When a robotic finger's knuckle bends, this link pushes the middle joint round with it.

Take the fixed pin in the knuckle bracket as datum. It is 2.5 mm in diameter. The driven pin, 2 mm, sits in the middle link 45.51 mm away. A third pin, 2 mm and 8 mm long and grooved at its middle, must be held firmly in the link 11.5 mm short of the driven one. A return spring hooks on each of its ends; the springs are 3 mm across, with their axes 2.55 mm either side of the link's middle plane.

Near the knuckle the link runs in a slit 2.1 mm wide. With the knuckle bent 90°, the middle joint's own 2 mm pin lies beside the shank, its axis 2.49 mm from the link's centre line. With 8 N on the fingertip the link carries about 170 N in compression, and it swings on its end pins at every grip. These end pins are hardened steel, greased, in dry air. There is no room for separate bushes. Ninety are needed a year.

A strut that also has to be its own bearing suggests phosphor bronze, which runs well on hardened pins. The outline is laser-cut from sheet. All three eyes are then drilled and reamed in a jig, since their spacing sets the finger's motion. Nickel plating covers the rest, but the eyes stay bare.

The thickness is 1.9 mm, which leaves 0.1 mm on each side in the slit and 0.1 mm to each spring. The shank is 2.8 mm wide, which leaves 0.09 mm to the middle joint's pin at that bend. Its buckling load, taken as pinned, is π² × 110,000 × 1.6 / 45.5² = 840 N, five times the 170 N.

The end eyes are reamed to 2.53 and 2.03 mm to turn freely. The spring pin's eye is 2.00 mm, to grip. The eyes on the larger pin and on the spring pin have a 2.2 mm outer radius and taper into the shank; the driven end has 1.9 mm, which leaves a 0.9 mm wall.

The part in FreeCAD (millimetres):

```python
"""Coupling link. Its ear carries the pin on which the finger's two springs pull."""

import math
import FreeCAD as App
import Part
from FreeCAD import Vector

TIGHT, FREE = 2, 2.03  # reamed holes: H7, into which the grooved spring pin is driven; oversize, to turn on the driven pin
HEAVY_FREE = 2.53
FIRST = 46
ANCHOR, MIDDLE_CRANK = (4.6, 120), (4.3, -140)  # the coupling link's pins in the bracket and in the middle link
LINK_T = 1.9
EYE_R = 1.9
BIG_EYE_R = 2.2
BIG_EYE_L = 8
COUPLING_W = 2.8
SPRING_EAR = 11.5  # the springs pull from the pin in the first link's port to a pin so far from the coupling link's outer eye


def polar(radius, angle):
    """y and z of a pin at that radius, turned from z toward the palm."""
    return -radius * math.sin(math.radians(angle)), radius * math.cos(math.radians(angle))


def ray(centre, radius, angle):
    return Vector(0, centre[0] + radius * math.cos(angle), centre[1] + radius * math.sin(angle))


def tangent(a, b):
    """The direction, in radians, of the outward normal of the line that runs from circle a to circle b; each is (u, v, radius)."""
    return math.atan2(b[1] - a[1], b[0] - a[0]) - math.acos((a[2] - b[2]) / math.dist(a[:2], b[:2]))


def outline(*circles):
    """A face drawn anticlockwise round circles (u, v, radius); radius 0 is a corner."""
    normals = [tangent(a, b) for a, b in zip(circles, circles[1:] + circles[:1])]
    edges = []
    for k, a in enumerate(circles):
        b, before, after = circles[(k + 1) % len(circles)], normals[k - 1], normals[k]
        if a[2]:
            turn = (after - before) % (2 * math.pi)
            edges.append(Part.Arc(*(ray(a, a[2], before + turn * share) for share in (0, 0.5, 1))).toShape())
        edges.append(Part.LineSegment(ray(a, a[2], after), ray(b, b[2], after)).toShape())
    return Part.Face(Part.Wire(edges))


def bone(length, width):
    """A link between two eyes, along v."""
    blend = 3
    reach = width / 2 + blend
    rise = math.sqrt((EYE_R + blend) ** 2 - reach ** 2)
    half = math.atan2(rise, reach) / 2
    neck_u, neck_v = reach * EYE_R / (EYE_R + blend), rise * EYE_R / (EYE_R + blend)
    mid_u, mid_v = reach - blend * math.cos(half), rise - blend * math.sin(half)
    edges = []
    for side in (1, -1):  # up one side and round the far eye, then down the other and round the near eye
        def point(u, v):
            return Vector(0, side * u, v if side > 0 else length - v)

        start, end = point(width / 2, rise), point(width / 2, length - rise)
        neck = point(neck_u, length - neck_v)
        edges += [
            Part.Arc(point(neck_u, neck_v), point(mid_u, mid_v), start).toShape(),
            Part.LineSegment(start, end).toShape(),
            Part.Arc(end, point(mid_u, length - mid_v), neck).toShape(),
            Part.Arc(neck, point(0, length + EYE_R), point(-neck_u, length - neck_v)).toShape(),
        ]
    return Part.Face(Part.Wire(edges))


def across(face, width):
    """Extrudes a face in y and z along x, over a width that is centred on 0."""
    return face.translated(Vector(-width / 2, 0, 0)).extrude(Vector(width, 0, 0))


def cross_hole(d, y, z):
    """A hole along x, right through, at (y, z)."""
    return Part.makeCylinder(d / 2, 2 * LINK_T, Vector(-LINK_T, y, z), Vector(1, 0, 0))


def link_length(length, anchor, crank):
    y, z = polar(*crank)
    return math.dist(polar(*anchor), (y, z + length))


def spring_ear(first):
    """Along the coupling link, from its anchor."""
    return link_length(first, ANCHOR, MIDDLE_CRANK) - SPRING_EAR


length, ear = link_length(FIRST, ANCHOR, MIDDLE_CRANK), spring_ear(FIRST)
link = across(bone(length, COUPLING_W), LINK_T)
anchor_eye = outline((0, 0, BIG_EYE_R), (0, BIG_EYE_L, 0))
ear_eye = outline((0, ear - BIG_EYE_L, 0), (0, ear, BIG_EYE_R), (0, ear + BIG_EYE_L, 0), (0, ear, BIG_EYE_R))
for eye in (anchor_eye, ear_eye):
    link = link.fuse(across(eye, LINK_T)).removeSplitter()
link = link.cut(cross_hole(HEAVY_FREE, 0, 0))
link = link.cut(cross_hole(FREE, 0, length))
link = link.cut(cross_hole(TIGHT, 0, ear))

result = link
Part.show(result)
```
